The cutter of a robotic mower moves 40 mm in height through a round opening in the sealed chassis. Close that gap against hose jets, wet grass and grit.

Datum: the cutter's axis, with z = 0 at the underside of its motor cup at the highest setting. The cup is up to 88 mm across. A plate 1.5 mm below its underside clamps your lower edge. The plate is held by four spacers, 7 mm across, at radius 33 on the diagonals.

The chassis opening is 117 mm across, with its upper face at z = 17. A ring 1.5 mm above that face clamps your upper edge, out to radius 68. All clamps are plastic with four screws each, so they bow slightly between them.

The cup goes down to z = -40. The seal must not come taut there, nor pull hard, since the height is set by hand. It must not rub on cup or opening. 30,000 a year.

The span grows from 17 mm to 57, more than three times, so a plain sleeve is out. I fold the wall into six flat webs between radius 45.5 and 56.5. Unfolded it measures about 76 mm, so at the lowest setting a quarter is still slack. The folds keep 1.5 mm from the cup and 2 mm from the opening.

EPDM stands weather and wet grass. At about 40 Shore A and 1.2 mm of wall it should pull with some 9 N at the lowest setting, to be tested.

Each end is a flange as thick as its 1.5 mm clamp gap. On it stands a slim bead, 0.6 mm high and 1 mm wide at its root, at radius 42 below and 61.5 above. A narrow bead takes little force and follows the clamp where it bows between screws. Holes of 7.2 mm let the four spacers through.

Two slides form the folds from outside, and the soft rubber is stripped off the core.

CAD program (FreeCAD, mm):

```python
"""Bellows. Six flat webs between seven slots, cut in turn from outside and inside; 76 mm of wall span 57 at the lowest cut.

Here z = 0 is the ground; the brief's datum, the underside of the motor cup at the highest setting, lies at CUP_Z = 82.
"""

import math
import FreeCAD as App
import Part
from FreeCAD import Vector

CUT_HIGH = 60
CUP_Z = CUT_HIGH + 22
DIAGONALS = (45, 135, 225, 315)
WELL_R = 64
WELL_Z = 99
GUARD_SCREW_R = 33
BELLOWS_R, BELLOWS_WALL, SEAL_GAP = (45.5, 56.5), 1.2, 1.5  # 40 Shore A
BEAD_R, BEAD_H, BEAD_W = (42, 61.5), 0.6, (1, 0.4)  # a slim bead on each flange follows its clamp between the screws; width at root and tip


def polar(radius, *angles):
    return [(radius * math.cos(math.radians(a)), radius * math.sin(math.radians(a))) for a in angles]


def section(points):
    """A face (radius, height) to revolve about Z."""
    points = [Vector(r, 0, z) for r, z in points]
    return Part.Face(Part.makePolygon(points + points[:1]))


(inner, outer), t, slots = BELLOWS_R, BELLOWS_WALL, 7
pitch = (WELL_Z - CUP_Z + t) / slots

# the slots, from the bottom up, as seen from each side of the wall
outside, inside = [], []
for k in range(slots):
    mouth, root = (inner, outer - t) if k % 2 else (outer, inner + t)
    z, half = CUP_Z - t / 2 + (k + 0.5) * pitch, (pitch - t) / 2
    low, high = (0 if k == end else 0.15 for end in (0, slots - 1))
    side = inside if k % 2 else outside
    side += [(mouth, z - half - low), (root, z - half + low), (root, z + half - high), (mouth, z + half + high)]

# each flange, from the wall along its bead to the rim and back
flanges = []
for (start, rim, back_r), r, z, way in (((inner, GUARD_SCREW_R - 6, inner + t), BEAD_R[0], CUP_Z, 1), ((inner + t, WELL_R + 2, inner), BEAD_R[1], WELL_Z, -1)):
    back, peak, (base, tip) = z - way * SEAL_GAP, z + way * BEAD_H, (way * w / 2 for w in BEAD_W)
    flanges.append([(start, z), (r + base, z), (r + tip, peak), (r - tip, peak), (r - base, z), (rim, z), (rim, back), (back_r, back)])
lower, upper = flanges

# the first and last slots open onto the flanges
profile = section(lower + outside[2:-2] + upper + inside[::-1])
bellows = Part.makeSolid(profile.revolve(Vector(0, 0, 0), Vector(0, 0, 1), 360))

for x, y in polar(GUARD_SCREW_R, *DIAGONALS):
    bellows = bellows.cut(Part.makeCylinder(7.2 / 2, SEAL_GAP, Vector(x, y, CUP_Z - SEAL_GAP)))

result = bellows
Part.show(result)
```
